At the last joint of a robotic finger this block turns in a fork, carries the fingertip and is driven by a coupler. From the joint axis (x along it, y back, z to the tip), the fork is 12.4 mm wide inside, with bearings whose inner rings are 4.3 mm across. The axle, 2.99 mm thick and 20 mm long, slips through both bearings, so only this block can hold it. The coupler is 5.5 mm thick, with an eye of 2.8 mm radius on a 2 x 10 mm pin at y -5.75, z 4.82, and pulls with up to 76 N. The fingertip rests at z 10.3 and has a tenon 6 mm wide, y 3 to 9.4, down to z 7.8, with an M2 insert at y 6. Its foot is notched 11.9 mm wide in front of y -0.8, up to z 12.8. The joint turns from -7 to 91°, indoors. The yearly need is 40.

The hardest demand is the axle, which nothing else retains. Nylon swells and relaxes, so a light press would not last. I print the block in PA12 and drill it 2.9 mm for the 2.99 mm shaft. A relief of 3.3 mm over the middle 5 mm leaves at least 3.4 mm of full grip at each end, so the fit is held where it steadies the axle and the press force stays lower.

The body is 11.6 mm wide, 0.4 mm clear of the fork a side. Small hubs bring it to 12.2 mm and face only the inner rings, 0.1 mm from each, so no loose spacers are needed.

A slot 6 mm wide lets the coupler swing. The pin's hole is reamed right through at 1.97 mm. The pin bears on 2 mm of nylon each side, so 76 N is about 9.5 MPa.

The fingertip's tenon drops into a mortise with 0.15 mm of play, and the raised front of the block fills the notch in its foot. One M2 screw from below, with its head sunk to z 5, then holds the tip without letting it turn.

The model, in CadQuery:

```python
"""Tip block. Turns in the fork of the middle link, takes the coupler in its slot and carries the fingertip."""

import math
import cadquery as cq

HALF_T = 10  # half a finger's thickness, and the radius of barrels and cheeks
FIT = 0.15  # play a side in printed pockets
LEAD_IN = 0.4
NYLON_PRESS = 0.03
M2_CLEAR = 2.4
M2_HEAD_BORE = 4.4
PIN_D = 2  # ISO 2338 m6 in a reamed hole
FORK_W = 12.4
BLOCK_W, BLOCK_R, BLOCK_SLOT_W = 11.6, 9.4, 6
BLOCK_SLOT = [(-HALF_T, 10.8), (-2.4, 8.4), (-2.4, -0.8), (0, -6.5), (7, -HALF_T), (-HALF_T, -HALF_T)]  # its floor
FOOT_Z = 10.3
FOOT_TOP_Z = 12.8
FOOT_NOTCH_Y = -0.8  # a fingertip's foot is notched round its block up to here
TIP_SCREW_Y, TIP_SCREW_Z, TENON_W, TENON_Z = 6, 5, 6, 7.8  # the screw of a fingertip goes into a tenon under its foot
SMALL_RING_D = 4.3
SMALL_LEAD_IN = 0.2  # of the axle's bore, on the side where the axle goes in
BLOCK_HUB_W = FORK_W - 0.2
AXLE_RELIEF_D, AXLE_RELIEF_W = 3.3, 5  # the block grips the axle only at both ends
AXLE_BORE = 2.9  # drilled well under size: nothing else holds the axle, and nylon swells and relaxes
CRANK_R, CRANK_ANGLE = 7.5, 50
ANCHOR = (CRANK_R * math.cos(math.radians(CRANK_ANGLE)), CRANK_R * math.sin(math.radians(CRANK_ANGLE)))
TIP_PIN = (-ANCHOR[1], ANCHOR[0])  # from the tip axis, a quarter turn ahead of the anchor


def pin_hole(d, width, y=0, z=0, lead_in=LEAD_IN, under=NYLON_PRESS):
    """Sized right through for a pin that is pressed in, with a lead-in."""
    start, end, r = -width / 2, width / 2, (d - under) / 2
    return (
        cq.Workplane("XY", origin=(0, y, z))
        .polyline([(start, 0), (start, d / 2 + lead_in), (start + lead_in, r), (end, r), (end, 0)])
        .close()
        .revolve(360, (0, 0), (1, 0))
    )


block = (
    cq.Workplane("YZ")
    .moveTo(-BLOCK_R, 0)
    .threePointArc((0, -BLOCK_R), (BLOCK_R, 0))
    .lineTo(BLOCK_R, FOOT_Z)
    .lineTo(FOOT_NOTCH_Y - FIT, FOOT_Z)
    .lineTo(FOOT_NOTCH_Y - FIT, FOOT_TOP_Z)
    .lineTo(-BLOCK_R, FOOT_TOP_Z)
    .close()
    .extrude(BLOCK_W / 2, both=True)
)

# Hubs, holes for the axle and the coupler's pin, and the mortise and sunk screw of the fingertip
hubs = (
    cq.Workplane("YZ", origin=(-BLOCK_HUB_W / 2, 0, 0))
    .circle((SMALL_RING_D + BLOCK_HUB_W - BLOCK_W) / 2)
    .extrude(BLOCK_HUB_W)
    .faces("<X or >X")
    .edges()
    .chamfer((BLOCK_HUB_W - BLOCK_W) / 2)
)
slot = cq.Workplane("YZ").polyline(BLOCK_SLOT).close().extrude(BLOCK_SLOT_W / 2, both=True)
axle_relief = cq.Workplane("YZ").circle(AXLE_RELIEF_D / 2).extrude(AXLE_RELIEF_W / 2, both=True)
mortise_w = TENON_W + 2 * FIT
mortise_y = TIP_SCREW_Y - mortise_w / 2
mortise = cq.Workplane("XY", origin=(0, mortise_y, TENON_Z - FIT)).box(
    mortise_w, BLOCK_R - mortise_y, FOOT_Z - TENON_Z + FIT, centered=(True, False, False)
)
screw = (
    cq.Workplane("XY", origin=(0, TIP_SCREW_Y, -BLOCK_R))
    .circle(M2_HEAD_BORE / 2)
    .extrude(BLOCK_R + TIP_SCREW_Z)
    .circle(M2_CLEAR / 2)
    .extrude(BLOCK_R + FOOT_Z)
)

result = (
    block.union(hubs)
    .cut(slot)
    .cut(pin_hole(AXLE_BORE, BLOCK_HUB_W, lead_in=SMALL_LEAD_IN, under=0))
    .cut(axle_relief)
    .cut(pin_hole(PIN_D, BLOCK_W, *TIP_PIN))
    .cut(mortise)
    .cut(screw)
)
```
